- The backbone of a picker's arm: it slides 650 mm and carries a gripper at its lower end.
- Datum: the section's centre, z 0 at the lower end.
- Face at x −15: a 15 mm wide steel guide rail along the full length, M4 screws at 60 mm pitch. It runs through two fixed blocks, each 61.4 mm long, 63 mm apart between centres.
- Both ends: plates held by four M5 screws at x ±10.5, y ±15.5.
- Face at y +20: a stop that the setter can fix at any height; it takes 730 N along the arm.
- Worst load: arm level and fully out, 50 N m at the blocks, bending it in x.
- Every gram is moved at 1.2 m/s. 300 a year.

Stroke plus the length over both blocks is 650 + 63 + 61.4 = 774 mm, so the arm is cut at 780 mm. A constant section with a slot, screw ports and thin walls is what extrusion does well, and the die is soon paid for at 300 a year. I choose 6063-T6.

The section is 30 × 40 mm. Its wall is 7 mm thick under the rail's screws, where the M4 threads need depth, and mostly 2 to 3 mm elsewhere. A T-slot for M5 nuts in the +y face lets the stop sit at any height without more holes.

Four round ports in the corners come with the extrusion at tapping size, so the ends need only threads 14 mm deep. At a rail hole the section modulus is about 3.5 cm³, so 50 N m gives about 14 MPa without counting the rail. The piece weighs about 1.1 kg.

The model, in OpenSCAD:

```openscad
// Arm profile.

$fn = 96;
eps = 0.01;

SIDES = [-1, 1];
TAP_DRILL_M5 = 4.2;
RAIL_PITCH = 60;
ARM_L = 780;
PROFILE_W = 30;
PROFILE_D = 40;
PROFILE_THREAD = 14;
PROFILE_PORTS = [for (sx = SIDES, sy = SIDES) [sx * 10.5, sy * 15.5]];

function unit(v) = v / norm(v);

// The points of an arc that rounds the corner p between the directions in and on.
function rounded(p, in, on, r) =
    let (
        turn = atan2(cross(in, on), in * on),
        centre = p + (on - in) * r / abs(cross(in, on)),
        start = atan2(-in.x, in.y),
        steps = ceil($fn * abs(turn) / 360)
    )
    [for (i = [0:steps])
        let (a = start + turn * i / steps)
        centre + sign(turn) * r * [cos(a), sin(a)]];

// A face through corners [x, y, radius], anticlockwise.
module outline(corners) {
    n = len(corners);
    points = [for (c = corners) [c.x, c.y]];
    polygon([for (k = [0:n - 1])
        let (
            p = points[k],
            in = unit(p - points[(k + n - 1) % n]),
            on = unit(points[(k + 1) % n] - p),
            r = corners[k][2]
        )
        each (r > 0 ? rounded(p, in, on, r) : [p])]);
}

// The corners of a right half, from the bottom up, followed by those of the left.
function mirrored(half) = concat(
    half,
    [for (k = [len(half) - 1:-1:0]) [-half[k].x, half[k].y, half[k][2]]]
);

function rail_holes(length) =
    let (count = floor((length - 12) / RAIL_PITCH) + 1)
    [for (k = [0:count - 1]) length / 2 + RAIL_PITCH * (k - (count - 1) / 2)];

// The right half of a T-slot in the top face at y = face, from its opening to its floor.
function tee_slot(face, opening, lip, width, depth) = [
    [opening / 2, face, 0],
    [opening / 2, face - lip, 0],
    [width / 2, face - lip, 0],
    [width / 2, face - depth, 0]
];

module profile_section() {
    w = PROFILE_W / 2;
    d = PROFILE_D / 2;
    difference() {
        outline(mirrored(concat([[w, -d, 2], [w, d, 2]], tee_slot(d, 6.2, 3, 11.4, 9.2))));
        outline([
            [3 - w, -11, 1], [-6, -11, 3], [-6, 2 - d, 1], [6, 2 - d, 1],
            [6, -11, 3], [w - 2, -11, 1], [w - 2, 8.8, 1], [3 - w, 8.8, 1],
            [3 - w, 4.5, 1], [7 - w, 4.5, 1], [7 - w, -4.5, 1], [3 - w, -4.5, 1]
        ]);
        for (p = PROFILE_PORTS)
            translate(p) circle(d = TAP_DRILL_M5);
    }
}

module profile() {
    difference() {
        linear_extrude(ARM_L) profile_section();
        for (z = rail_holes(ARM_L))
            translate([-PROFILE_W / 2 - eps, 0, z])
                rotate([0, 90, 0]) cylinder(d = 4, h = 10 + eps);
        for (p = PROFILE_PORTS) {
            translate([p.x, p.y, -eps])
                cylinder(d = 5, h = PROFILE_THREAD + eps);
            translate([p.x, p.y, ARM_L - PROFILE_THREAD])
                cylinder(d = 5, h = PROFILE_THREAD + eps);
        }
    }
}

profile();
```
